The last gear of a helicopter servo is also its output shaft. It works outdoors; 30,000 a year.

Heights are from the bearing's underside:

- Bearing: bore 4.0, width 2.0, inner ring 4.8 across.
- Horn: 25-tooth spline, 3.9 across, from 3.9 to 6.3; M2 screw, 4 deep.
- Driving pinion: 11 teeth, module 0.25, shift +0.45, from -3.1 to -0.35, axis 5.7 away; reduction 3.09. The wheel below it ends at -3.1.
- Sensor shaft: 1.79 across, from below up to 0.8; it steadies this part's lower end.
- Plastic driver for that shaft: 3.66 across, pressed into this part, one flat 1.6 from the axis, 0.8 thick.
- Thrust washer: 4.8 x 0.3, resting on a hub at -2.8.
- Fixed stop: 2.0 wide, from radius 3.65 outward, from -3.1 to above the wheel, opposite the pinion. Travel ±60 degrees, stop at ±65. Case clear to radius 4.7.
- Loads: 0.255 N m, 25 N sideways on the spline, 100 N down.

Teeth, stop and spline must keep their angles to each other, so they are one metal injection moulding. It is 420 stainless at 45 HRC, because the spline is exposed.

The reduction gives 34 teeth, 2.4 mm wide. Without shift the centres would be 5.625 mm; a shift of -0.135 with the pinion's +0.45 stretches them to 5.7. The load is 0.255 N m / 4.25 mm = 60 N, about 290 MPa at the root with a form factor of 0.35.

Teeth opposite the pinion never mesh. There the wheel is bare, between two lugs that reach 4.55 mm and meet the stop on 0.79 x 1.8 mm, at 44 MPa.

A collar 4.8 mm across touches the bearing's inner ring only. The 4.0 mm journal is ground after hardening. The 3.3 mm neck above it would lock in the mould, which draws along the axis, so the spline is moulded down to the journal and the neck is turned before hardening. Underneath, a recess takes the washer and a flatted pocket the driver. Beyond them a 1.8 mm socket, 2.65 mm long, holds the sensor's shaft in steel, so side load bypasses the plastic. Its play on the shaft is 0.01 mm, closer than moulding and hardening hold, so it is reamed with carbide after hardening. The M2 thread is tapped from the spline's end.

CAD program (FreeCAD, mm):

```python
"""Output gear. Origin on the axis in the wheel's underside, 2.75 mm below the bearing's; at neutral the fixed stop lies toward +x."""

import FreeCAD as App
import Part
from FreeCAD import Vector
from math import acos, cos, pi, radians, sin, tan


class Gear:
    def __init__(self, teeth, module, shift, width, addendum, backlash):
        self.teeth, self.module, self.shift = teeth, module, shift
        self.width, self.addendum, self.backlash = width, addendum, backlash


WIDTH = 12.0
COVER_H, SLEEVE_H, DECK_H = 3.2, 9.8, 4.3
SLEEVE_Z = COVER_H
DECK_Z = SLEEVE_Z + SLEEVE_H
TOP_Z = DECK_Z + DECK_H
HEIGHT = 29.6
PRESSURE_ANGLE, DEDENDUM, ROOT_ROUND = 20, 1.25, 0.4
BOTTOM_WHEEL = Gear(45, 0.2, -0.4, 0.6, 1, 0.03)
CENTRE_WHEEL = Gear(46, 0.2, -0.4, 0.7, 1, 0.03)
CENTRE_PINION = Gear(14, 0.2, 0.35, 1.85, 0.95, 0)
OUTPUT_WHEEL = Gear(34, 0.25, -0.135, 2.4, 1, 0.02)
SHAFT_BORE = 1.8
WHEEL_GAP, END_PLAY, HUB_H, BREAK = 0.35, 0.05, 0.1, 0.1  # with the end play at each face taken up, 0.2 stays between the wheels


def tip_d(gear):
    return gear.module * (gear.teeth + 2 * (gear.shift + gear.addendum))


def root_d(gear):
    return gear.module * (gear.teeth + 2 * (gear.shift - DEDENDUM))


TRAY_DEPTH = 0.65
PIN_BOSS_H = 0.2
TRAY_Z = TOP_Z - TRAY_DEPTH
BOTTOM_GEAR_Z = TRAY_Z + PIN_BOSS_H + END_PLAY
CENTRE_GEAR_Z = BOTTOM_GEAR_Z + BOTTOM_WHEEL.width + WHEEL_GAP
OUTPUT_Z = CENTRE_GEAR_Z + CENTRE_WHEEL.width + CENTRE_PINION.width + HUB_H + END_PLAY
SPLINE_TEETH, SPLINE_D, SPLINE_ROOT_D, SPLINE_L, SPLINE_CHAMFER = 25, 3.9, 3.45, 2.4, 0.3
NECK_D, HORN_THREAD_D, HORN_PITCH, HORN_MOUTH_D = 3.3, 2.0, 0.4, 2.4
HORN_THREAD_L = 4.0
BEARING_BORE = 4.0
BEARING_W = 2.0
BEARING_RACE_D = 4.8
COLLAR_H = 0.35
OUTPUT_L = HEIGHT - OUTPUT_Z
BEARING_Z = OUTPUT_Z + OUTPUT_WHEEL.width + COLLAR_H
WASHER_D = 4.8
WASHER_T = 0.3
WASHER_PLAY = 0.1
INSERT_D = 3.6
INSERT_FLAT = 1.6
INSERT_L = 0.8
POCKET_L = WASHER_T + END_PLAY + INSERT_L
SOCKET_L = 3.8  # the potentiometer's shaft lies in steel from the insert's pocket to here, and is the output's lower support
STOP_ANGLE = 65
LUG_W = 1.2
LUG_H = 1.8
LUG_REACH = 4.55
BARE_R = 3.4
STOP_RIB_W = 2.0


def polar(radius, angle, z=0.0):
    return Vector(radius * cos(angle), radius * sin(angle), z)


def tooth_outline(gear):
    """Involute teeth with full round roots, the first on +x."""
    alpha, pitch_r = radians(PRESSURE_ANGLE), gear.module * gear.teeth / 2
    base_r, root_r, tip_r = pitch_r * cos(alpha), root_d(gear) / 2, tip_d(gear) / 2
    start_r = max(base_r, root_r + gear.module * ROOT_ROUND)
    thickness = gear.module * (pi / 2 + 2 * gear.shift * tan(alpha)) - gear.backlash

    def half_angle(radius):
        roll = acos(min(base_r / radius, 1))
        return thickness / (2 * pitch_r) + tan(alpha) - alpha - tan(roll) + roll

    step, edges = 2 * pi / gear.teeth, []
    for middle in (k * step for k in range(gear.teeth)):
        rising = [polar(r, middle - half_angle(r)) for r in (start_r, (start_r + tip_r) / 2, tip_r)]
        falling = [polar(r, middle + half_angle(r)) for r in (tip_r, (start_r + tip_r) / 2, start_r)]
        root = falling[-1], polar(root_r, middle + step / 2), polar(start_r, middle + step - half_angle(start_r))
        edges += [
            Part.Arc(*rising).toShape(),
            Part.LineSegment(rising[-1], falling[0]).toShape(),
            Part.Arc(*falling).toShape(),
            Part.Arc(*root).toShape(),
        ]
    return Part.Face(Part.Wire(edges))


def spline_outline(z):
    step = 2 * pi / SPLINE_TEETH
    tooth = ((SPLINE_ROOT_D, -0.42), (SPLINE_D, -0.14), (SPLINE_D, 0.14), (SPLINE_ROOT_D, 0.42))
    points = [polar(diameter / 2, (k + share) * step, z) for k in range(SPLINE_TEETH) for diameter, share in tooth]
    return Part.Face(Part.makePolygon(points + points[:1]))


def stop_sector(offset, radius, height):
    """What lies within radius, between two faces that stand offset beyond the stop angles."""
    apex, far = -offset / sin(radians(STOP_ANGLE)), polar(WIDTH, radians(STOP_ANGLE))
    points = [Vector(apex, 0, 0), Vector(apex + far.x, -far.y, 0), Vector(WIDTH, 0, 0), Vector(apex + far.x, far.y, 0)]
    sector = Part.Face(Part.makePolygon(points + points[:1])).extrude(Vector(0, 0, height))
    return sector.common(Part.makeCylinder(radius, height))


def flatted(diameter, flat, height):
    """A round with one flat, toward +x: it fits one way only."""
    beyond = Part.makeBox(diameter, diameter, height, Vector(flat, -diameter / 2, 0))
    return Part.makeCylinder(diameter / 2, height).cut(beyond)


def output_wheel():
    # The wheel, bare between its two stop lugs where no tooth ever meshes, with its collar and the pockets for washer and insert
    wheel = tooth_outline(OUTPUT_WHEEL).extrude(Vector(0, 0, OUTPUT_WHEEL.width))
    wheel = wheel.fuse(stop_sector(STOP_RIB_W / 2 + LUG_W, LUG_REACH, LUG_H)).removeSplitter()
    wheel = wheel.cut(stop_sector(STOP_RIB_W / 2, LUG_REACH + 1, OUTPUT_WHEEL.width))
    wheel = wheel.fuse(Part.makeCylinder(BARE_R, OUTPUT_WHEEL.width)).removeSplitter()
    wheel = wheel.fuse(Part.makeCylinder(BEARING_RACE_D / 2, BEARING_Z - OUTPUT_Z)).removeSplitter()
    wheel = wheel.cut(flatted(INSERT_D, INSERT_FLAT, POCKET_L))
    return wheel.cut(Part.makeCone(WASHER_D / 2 + WASHER_PLAY, (WASHER_D + WASHER_PLAY) / 2, WASHER_T))


collar_top, spline_z = BEARING_Z - OUTPUT_Z, OUTPUT_L - SPLINE_L
journal_r, neck_r, spline_r = BEARING_BORE / 2, NECK_D / 2, SPLINE_D / 2
journal_top = collar_top + BEARING_W
neck_z = journal_top + journal_r - neck_r

journal = Part.makeCylinder(journal_r, BEARING_W, Vector(0, 0, collar_top))
shoulder = Part.makeCone(journal_r, neck_r, neck_z - journal_top, Vector(0, 0, journal_top))
neck = Part.makeCylinder(neck_r, spline_z - neck_z, Vector(0, 0, neck_z))

# The spline, chamfered at 45 degrees by the cone around it
end_r = spline_r - SPLINE_CHAMFER
spline = spline_outline(spline_z).extrude(Vector(0, 0, SPLINE_L))
spline = spline.common(Part.makeCone(end_r + SPLINE_L, end_r, SPLINE_L, Vector(0, 0, spline_z)))

gear = output_wheel().multiFuse([journal, shoulder, neck, spline]).removeSplitter()

# M2 for the horn screw
mouth_r = HORN_MOUTH_D / 2
gear = gear.cut(Part.makeCylinder((HORN_THREAD_D - HORN_PITCH) / 2, OUTPUT_L))
thread = Part.makeCylinder(HORN_THREAD_D / 2, HORN_THREAD_L, Vector(0, 0, OUTPUT_L - HORN_THREAD_L))
gear = gear.cut(thread.fuse(Part.makeCone(0, mouth_r, mouth_r, Vector(0, 0, OUTPUT_L - mouth_r))))

# Socket for the potentiometer's shaft
break_r = SHAFT_BORE / 2 + BREAK
socket = Part.makeCylinder(SHAFT_BORE / 2, SOCKET_L - POCKET_L, Vector(0, 0, POCKET_L))
gear = gear.cut(socket.fuse(Part.makeCone(break_r, 0, break_r, Vector(0, 0, POCKET_L))))

result = gear.removeSplitter()
Part.show(result)
```
